The far end of a tilting cradle runs in a bearing on an iron bracket. Between bracket and base we leave a nominal 5 mm, to be filled by a part that brings this bearing level with the one at the driven end, 248 mm away.

The bracket's flat foot measures 51 x 225 mm. Taking x from its inner long edge and y from its middle, four M10 screws pass down into the base at x 10 and 41, y ±103. The bracket is shifted sideways on these screws until the axis is true. Then holes for two 8 mm dowels are reamed from below, through the base and up into the foot, at x 33, y ±60.

The bearing passes on up to 2.7 kN, besides the pull of the screws. Coolant runs over the joint. Quantity: 300 a year.

Height is what this part controls: 0.01 mm of error over 248 mm tilts the axis by 8 arc seconds. It is therefore ground on both faces, and not to the 5 mm drawn but to the gap measured on each machine with the axis level, within 0.01 mm. It is laser cut from 6 mm C45, which leaves 1 mm in all to grind away.

I made it one plate of 51 x 225 mm, the full size of the foot. Two separate pads would need matched thicknesses, or the bracket would lean; one plate is ground as a whole. Strength decides nothing: 2,700 N on about 11,000 mm2 is 0.25 MPa, and the four screws, at up to about 50 kN each, add some 18 MPa, where C45 bears over 300.

The four screw holes are 11 mm, so the plate does not stop the bracket from being aligned. The two dowel holes are 9 mm. An 8 mm reamer passes them with 0.5 mm to spare all round while the plate lies centred. It can slip by the same 0.5 mm on its screws, so it is set flush with the end and sides of the base before reaming. The dowels locate the bracket on the base directly.

CAD program (build123d, mm):

```python
"""Bracket shim, drawn in its place on the base: the foot's inner long edge is at x = 326, the plate's underside at z = 24."""

from collections import namedtuple
from build123d import *

Z = Vector(0, 0, 1)
FLIP = Rot(180, 0, 0)
ABOVE, BELOW = (Align.CENTER, Align.CENTER, Align.MIN), (Align.CENTER, Align.CENTER, Align.MAX)
CLEAR = {3: 3.4, 4: 4.5, 5: 5.5, 6: 6.6, 8: 9, 10: 11, 12: 13.5}
HALF = 112.5
BASE_L = 377
BASE_T = 24
FOOT_X = 326
SHIM_T = 5
SOLE = BASE_T + SHIM_T
Holes = namedtuple("Holes", "kind places d depth pitch", defaults=[0])


def level(z):
    return Pos(0, 0, z)


def facing(way, *points):
    return [Plane(p, z_dir=way).location for p in points]


def lifted(places, by, flip=False):
    return [p * level(by) * (FLIP if flip else Pos()) for p in places]


def drilled(places, d, depth):
    return Holes("drill", places, d, depth)


def tap_drill(h):
    """Diameter and depth of the hole under a thread."""
    return round((h.d - h.pitch) * 20) / 20, h.depth + 2 * h.pitch


def cut(holes):
    for h in holes:
        with Locations(h.places):
            Cylinder(h.d / 2, h.depth, align=BELOW, mode=Mode.SUBTRACT)
            if h.kind == "tap":
                core, depth = tap_drill(h)
                Cylinder(core / 2, depth, align=BELOW, mode=Mode.SUBTRACT)
            if h.kind == "chamfer":
                Cone(h.d / 2, h.d / 2 + h.depth, h.depth, align=BELOW, mode=Mode.SUBTRACT)
        if h.kind == "gallery":
            with Locations(lifted(h.places, -h.depth, flip=True)):
                Cone(h.d / 2, 0, 0.3 * h.d, align=ABOVE, mode=Mode.SUBTRACT)


BRACKET_SCREWS = facing(Z, *[(x, y, BASE_T) for y in (-103, 103) for x in (336, 367)])
BRACKET_DOWELS = facing(-Z, *[(359, y, SOLE) for y in (-60, 60)])  # reamed once the axis is aligned

with BuildPart() as shim:
    with Locations(((FOOT_X + BASE_L) / 2, 0, BASE_T)):
        Box(BASE_L - FOOT_X, 2 * HALF, SHIM_T, align=ABOVE)
    cut([drilled(lifted(BRACKET_SCREWS, SHIM_T), CLEAR[10], SHIM_T), drilled(lifted(BRACKET_DOWELS, SHIM_T), CLEAR[8], SHIM_T)])

result = shim.part
```
